A removable panel, 260 × 170 mm with 8 mm corners, covers a hatch of 210 × 120 mm with 10 mm corners in the flat lid of an electrical housing, both on the same centre. Eight M4 screws hold it, at the corners and side middles of a 242 × 152 mm rectangle, each through a metal spacer 8 mm in diameter and 2 mm high that sets the gap between lid and panel. The gap must keep out water dripping from above and survive repeated opening at 5 to 40 °C; 30 a year.

Spacers fix the gap at 2 mm, so the seal only has to be thicker than that and soft. Closed-cell EPDM foam, 3 mm thick, is squeezed by a third. It follows small unevenness in painted sheet, takes up no water, and doesn't bow the panel between screws as solid rubber might.

The outline follows the panel and the opening follows the hatch, which leaves a band 25 mm wide all round. The screws stand 16 mm outside the hatch's edge, so about 12 mm of unbroken foam lies between each spacer and the opening. Water that creeps down a screw is beyond the foam's reach; thread lock has to stop it in the lid's thread.

The eight holes are 7.7 mm, slightly smaller than the spacers. The foam grips them, and gasket and spacers stay together while the panel is off. For 30 a year it is cut by laser from sheet, with no die to pay for.

The part in FreeCAD (millimetres):

```python
"""Panel gasket."""

import FreeCAD as App
import Part
from FreeCAD import Vector

HATCH = (210, 120)
HATCH_R = 10
PANEL = (260, 170)
PANEL_R = 8
PANEL_SCREWS = (242, 152)
GASKET_T = 3
GASKET_HOLE = 7.7
PANEL_POINTS = [(x * PANEL_SCREWS[0] / 2, y * PANEL_SCREWS[1] / 2) for x in (-1, 0, 1) for y in (-1, 0, 1) if x or y]


def rounded_plate(length, width, radius):
    """Plate of the gasket's thickness, centred on the origin, with rounded corners."""
    plate = Part.makeBox(length, width, GASKET_T, Vector(-length / 2, -width / 2, 0))
    corners = [e for e in plate.Edges if abs(e.CenterOfMass.z - GASKET_T / 2) < 1e-6]
    return plate.makeFillet(radius, corners)


holes = [Part.makeCylinder(GASKET_HOLE / 2, GASKET_T, Vector(x, y, 0)) for x, y in PANEL_POINTS]
gasket = rounded_plate(*PANEL, PANEL_R).cut([rounded_plate(*HATCH, HATCH_R)] + holes)

result = gasket
Part.show(result)
```
